All thrust of a vertical 12 mm ball screw ends in this support: up to 1,340 N, in both directions.

Datum, in mm: screw axis; z 0 is the plane against which the bearings rest, with the motor on the negative side. It holds two angular contact bearings, each 26 in diameter and 8 wide. A cap with a 2.5 spigot clamps them from the motor side with four M3 screws on a 34 circle, and must stay 0.5 off this part so that it presses on the bearings. The screw's 12 mm thread begins at z 0.

The support stands in a channel 44 wide whose floor is 21 behind the axis. Two M5 screws come through that floor at x ±14, z -7. The slide passes 24 in front of the axis, and its guide blocks pass at x ±22.5. Build 300 a year.

The bearings need a true bore and a firm shoulder, so I mill the block from 6061 and finish the bore in the same setting as the seat. Anodising follows, with the fits masked.

Two bearings take 16 mm and the spigot 2.5 mm. With the cap standing off by 0.5 mm, the bore is 18 mm deep. A 4 mm lip with a 20 mm hole closes it. The hole clears the 12 mm thread, and the lip carries 1,340 N on the outer ring's 185 mm², about 7 MPa.

The block is 43.8 mm wide, so the channel aligns it with 0.1 mm per side. It rises 22 mm in front of the axis, 2 mm short of the passing slide.

The two M5 screws hold by friction: 2 x 6,500 x 0.15 = 1,950 N against 1,340. That is the tightest margin here, so they need a set torque. The four M3 threads are 10 mm deep and leave 2.5 mm to the bore.

The model, in OpenSCAD:

```openscad
// Z bearing block. The channel's floor lies toward -y, which the code calls FRONT, and the slide passes on the +y side.

$fn = 96;
eps = 0.01;

PITCH = [[3, 0.5], [4, 0.7], [5, 0.8], [6, 1], [8, 1.25]];  // ISO metric coarse
TAP_DRILL = [[3, 2.5], [4, 3.3], [5, 4.2], [6, 5], [8, 6.8]];
LEAD_IN = 0.5;
LIP = 4;
BEARING_W = 8;
SPIGOT = 2.5;
CAP_GAP = 0.5;
Z_CHANNEL_W = 44;
Z_FLOOR = 8;
Z_SCREW_H = 29;

bearing = 26;
wide = Z_CHANNEL_W - 0.2;
below = Z_SCREW_H - Z_FLOOR;
above = 22;
foot_x = 14;
cap_bolts = 34;  // bolt circle
cap_m = 3;

BLOCK_T = LIP + 2 * BEARING_W + SPIGOT - CAP_GAP;
back = LIP - BLOCK_T;

// Rotations that send a tool, which cuts along +z, into the face that looks that way
UP = [180, 0, 0];
DOWN = [0, 0, 0];
FRONT = [-90, 0, 0];


module drilled(d, depth) {
    translate([0, 0, -eps])
        cylinder(d = d, h = depth + eps);
}

// A reamed or bored seat with its lead-in.
module bored(d, depth) {
    drilled(d, depth);
    translate([0, 0, -eps])
        cylinder(r1 = d / 2 + LEAD_IN + eps, r2 = d / 2 - LEAD_IN, h = 2 * LEAD_IN + eps);
}

// A blind thread, drilled three pitches deeper.
module tapped(m, depth) {
    drilled(m, depth);
    drilled(lookup(m, TAP_DRILL), depth + 3 * lookup(m, PITCH));
}

// The blank of a screw support: it fills the channel's width, and its lower edges lead in.
module support(z0, z1, c = 1) {
    translate([0, 0, z0])
        linear_extrude(z1 - z0)
            translate([0, (above - below) / 2])
                hull() {
                    square([wide, below + above - 2 * c], center = true);
                    square([wide - 2 * c, below + above], center = true);
                }
}

module foot_holes(z) {
    for (x = [-foot_x, foot_x])
        translate([x, -below, z]) rotate(FRONT) tapped(5, 9);
}


difference() {
    support(back, LIP);
    translate([0, 0, back]) rotate(DOWN) bored(bearing, -back);
    translate([0, 0, LIP]) rotate(UP) drilled(bearing - 6, LIP + eps);
    for (a = [0, 90, 180, 270])
        translate([cap_bolts / 2 * cos(a), cap_bolts / 2 * sin(a), back])
            rotate(DOWN) tapped(cap_m, 10);
    foot_holes(LIP - BLOCK_T / 2);
}
```
